This is the left side of a sliding window's frame, and it links the window's curved front to the guide behind it. Take x = 0 at its outer face, y from the machine's front and z from the sill. The front edge follows an arc of 4,690 mm radius that stands upright at y = 8, z = 0; the frame runs from z = 2 to 717. At y = 100 a guide angle is welded on behind, between z = 6 and 226, and covers x = 10 to 38 at most. A gas spring pushes up with 43 N on a 20 mm lug, welded inside at y = 84, z = 580; its line of force is at x = 19. A neighbouring wall is 3 mm away. Two windows in each machine make 240 a year.

The cheek needs a curved front edge, a flat seat for the guide and a wall for the spring's lug. One bend gives all three. I laser-cut it from 1.5 mm 5052 aluminium, which bends at a tight radius, welds to the guide and lug, and keeps the lifted mass low.

The side wall is 715 mm high. It is 92 mm deep at the bottom and only 37 mm at the top, because the front leans back while the rear stays upright for the guide. The laser follows the arc directly, so the front edge needs no forming.

At y = 100 the sheet turns inwards into a 40 mm flange. The guide angle reaches x = 38 at most, so its whole leg lies on metal and can be welded along its edges.

The spring's 43 N acts about 17.5 mm from the wall, which is only 750 N mm, so the wall needs no doubling plate under the lug.

CAD program (FreeCAD, mm):

```python
"""Left window cheek."""

import math
import FreeCAD as App
import Part
from FreeCAD import Vector

NOSE_Y, NOSE_R = 8, 4690  # the front is an arc that stands upright on the sill
SASH_BACK = 100
SASH_T = 1.5
SASH_LOW = 2
SASH_TOP = 787
SASH_STILE = 40
SASH_BAND = 70
SASH_SPLIT = SASH_TOP - SASH_BAND


def nose(z):
    """The point at height z on the front's arc."""
    return Vector(0, NOSE_Y + NOSE_R - math.sqrt(NOSE_R ** 2 - z * z), z)


bend = SASH_BACK - 3 * SASH_T
height = SASH_SPLIT - SASH_LOW

# Flat side with the curved front edge
front = Part.Arc(nose(SASH_LOW), nose((SASH_LOW + SASH_SPLIT) / 2), nose(SASH_SPLIT)).toShape()
rest = Part.makePolygon([
    nose(SASH_SPLIT),
    Vector(0, bend, SASH_SPLIT),
    Vector(0, bend, SASH_LOW),
    nose(SASH_LOW),
])
side = Part.Face(Part.Wire([front] + rest.Edges)).extrude(Vector(SASH_T, 0, 0))

# Bent flange along the back; the inside radius is SASH_T
inner_r, outer_r = SASH_T, 2 * SASH_T
center = Vector(outer_r, SASH_BACK - outer_r, SASH_LOW)
diagonal = Vector(-math.sqrt(0.5), math.sqrt(0.5), 0)

p1 = Vector(SASH_STILE, SASH_BACK, SASH_LOW)
p2 = center + Vector(0, outer_r, 0)
p3 = center + Vector(-outer_r, 0, 0)
p4 = Vector(0, bend, SASH_LOW)
p5 = Vector(SASH_T, bend, SASH_LOW)
p6 = center + Vector(-inner_r, 0, 0)
p7 = center + Vector(0, inner_r, 0)
p8 = Vector(SASH_STILE, SASH_BACK - SASH_T, SASH_LOW)

profile = Part.Wire([
    Part.LineSegment(p1, p2).toShape(),
    Part.Arc(p2, center + diagonal * outer_r, p3).toShape(),
    Part.LineSegment(p3, p4).toShape(),
    Part.LineSegment(p4, p5).toShape(),
    Part.LineSegment(p5, p6).toShape(),
    Part.Arc(p6, center + diagonal * inner_r, p7).toShape(),
    Part.LineSegment(p7, p8).toShape(),
    Part.LineSegment(p8, p1).toShape(),
])
flange = Part.Face(profile).extrude(Vector(0, 0, height))

cheek = side.fuse(flange).removeSplitter()

result = cheek
Part.show(result)
```
